This part carries the torque of an exoskeleton joint, 92 N m at peak, from a gear cup to the limb's arm, through the bore of the joint's bearing. Depths count outward from the arm's outer face. The arm has a 20 mm hole, eight M4 screws on a 31 mm circle that reach 6.5 mm past the face, and two opposite 3 mm pins on 34 mm that stand out 4 mm. A loose spacer ring (0 to 5) and the bearing's inner ring (5 to 15) both have 40 mm bores; the screws must clamp them. The cup seats at 17: bore 16 H7 and 4.3 long, eight M5 screws on 24 mm reaching in 8.7 mm, and one 3 mm pin on 27 mm standing out 4 mm. From the pins' line, M5 screws start at 0 degrees, M4 screws and cup pin at 22.5. A sensor rod of 2.96 mm with an M2.5 stub, 5.5 mm long, seats centrally at 17. Yearly need: 120.

All seats must share one axis, so the hub is turned from 7075, then drilled, tapped and slotted. That alloy holds short threads well.

The body is 39.98 mm for the bearing, with a 46 mm shoulder behind it. Its end face stops 0.3 mm short of the arm, so the M4 screws press arm, spacer and bearing ring against the shoulder. At 4 kN each, friction gives 8 x 4 kN x 0.15 x 21.7 mm = 104 N m, above the peak. The shoulder is only 2 mm thick, so the screws must not be tightened further.

A 15.98 mm pilot centres the cup. The arm's pilot is 19.7 mm: it only leads the arm onto its pins. One pin has a round hole and the other a radial slot, so they don't fight; the cup's pin has a slot too.

The two rings of threads overlap in depth. Turned by 22.5 degrees, they keep about 1.9 mm of metal between them. The rod's M2.5 thread lies under a countersunk 3 mm hole that guides it in.

The part in build123d (millimetres):

```python
"""Output hub. Its z runs outward from the arm's inner face, so the outer face, from which depths count, is at z = 10."""

import math
from build123d import *

PITCH = {2.5: 0.45, 3: 0.5, 4: 0.7, 5: 0.8, 6: 1, 8: 1.25}
CORE = {2.5: 2.05, 3: 2.5, 4: 3.3, 5: 4.2, 6: 5, 8: 6.8}
LEAD_IN = 0.5
DOWEL_L = 8
DOWEL_SLIP = 3.02
DOWEL_SLOT = 0.5  # a dowel that only clocks a part stands in a radial slot, so much longer than wide
ARM_T = 10
STEP = ARM_T + 1  # inner face of the fixed ring round the bearing, 1 mm clear of the arm
RING_Z = 27
SEAL_W = 4
BEARING_D = 40
BEARING_W = 10
BEARING_Z = STEP + SEAL_W
HUB_PILOT_D = 20
PILOT_L = 3
HUB_SHOULDER_D = 46
HUB_PCD = 31
HUB_DOWEL_PCD = 34
HUB_SCREWS = 8
HUB_THREAD = 7.5
HUB_PILOT_PLAY = 0.3  # this pilot only leads the arm onto its two dowels, one in a hole and one in a slot
CUP_Z = RING_Z
BOSS_BORE = 16
BOSS_PCD = 24
BOSS_DOWEL_PCD = 27
CUP_THREAD = 10
ROD_HOLE = 3
STUB_D = 2.5
STUB_THREAD = 6.5


def polar(radius, angle):
    return radius * math.cos(math.radians(angle)), radius * math.sin(math.radians(angle))


def circle_of(diameter, angles):
    return [polar(diameter / 2, a) for a in angles]


def evenly(count, start=0):
    return [start + 360 * k / count for k in range(count)]


HUB_SCREW_AT = circle_of(HUB_PCD, evenly(HUB_SCREWS, 180 / HUB_SCREWS))
CUP_SCREW_AT = circle_of(BOSS_PCD, evenly(HUB_SCREWS))
HUB_DOWELS = circle_of(HUB_DOWEL_PCD, evenly(2))
CUP_DOWEL = polar(BOSS_DOWEL_PCD / 2, 180 / HUB_SCREWS)


def drill_depth(size, thread):
    return thread + 3 * PITCH[size]


def tapped(size, thread):
    """A blind thread and the tapping drill's hole under it, at the current locations."""
    Hole(size / 2, thread)
    Hole(CORE[size] / 2, drill_depth(size, thread))


def dowel_slot(place, width):
    with BuildSketch() as outline:
        with Locations(place):
            SlotCenterToCenter(DOWEL_SLOT, width, rotation=math.degrees(math.atan2(place[1], place[0])))
    return outline.sketch


def broken(corners):
    """A turned section from (diameter, z) or (diameter, z, chamfer) corners, as (radius, z) points."""
    points = [Vector(c[0] / 2, c[1]) for c in corners]
    section = []
    for k, (corner, point) in enumerate(zip(corners, points)):
        if len(corner) == 3:
            section += [point + (other - point).normalized() * corner[2] for other in (points[k - 1], points[(k + 1) % len(points)])]
        else:
            section.append(point)
    return [(p.X, p.Y) for p in section]


def section_of(corners):
    with BuildSketch(Plane.XZ) as section:
        Polygon(*broken(corners), align=None)
    return section.sketch


SLIP = 0.02  # taken off a pilot or shaft that slides into a seat
BEARING_TOP = BEARING_Z + BEARING_W
DRAW = 0.3  # left open at a flange, so that its screws press the bearing's ring even at its least width
HUB_FACE = ARM_T + DRAW
DOWEL_ROOM = DOWEL_L / 2 + 0.5
HUB = [(0, ARM_T - PILOT_L), (HUB_PILOT_D - HUB_PILOT_PLAY, ARM_T - PILOT_L, LEAD_IN), (HUB_PILOT_D - HUB_PILOT_PLAY, HUB_FACE), (BEARING_D - SLIP, HUB_FACE, LEAD_IN), (BEARING_D - SLIP, BEARING_TOP),
       (HUB_SHOULDER_D, BEARING_TOP), (HUB_SHOULDER_D, CUP_Z, 0.3), (BOSS_BORE - SLIP, CUP_Z), (BOSS_BORE - SLIP, CUP_Z + PILOT_L, LEAD_IN), (0, CUP_Z + PILOT_L)]

with BuildPart() as hub:
    revolve(section_of(HUB), axis=Axis.Z)
    with Locations(Plane.XY.offset(HUB_FACE)):
        with Locations(HUB_SCREW_AT):
            tapped(4, HUB_THREAD)
        with Locations(HUB_DOWELS[0]):
            Hole(DOWEL_SLIP / 2, DOWEL_ROOM)
    extrude(Pos(Z=HUB_FACE) * dowel_slot(HUB_DOWELS[1], DOWEL_SLIP), amount=DOWEL_ROOM, mode=Mode.SUBTRACT)
    with Locations(Plane.XY.offset(CUP_Z)):
        with Locations(CUP_SCREW_AT):
            tapped(5, CUP_THREAD)
        tapped(STUB_D, STUB_THREAD)
    extrude(Pos(Z=CUP_Z) * dowel_slot(CUP_DOWEL, DOWEL_SLIP), amount=-DOWEL_ROOM, mode=Mode.SUBTRACT)
    with Locations((0, 0, CUP_Z + PILOT_L)):
        CounterSinkHole(ROD_HOLE / 2, ROD_HOLE / 2 + LEAD_IN, PILOT_L, 90)

result = hub.part
```
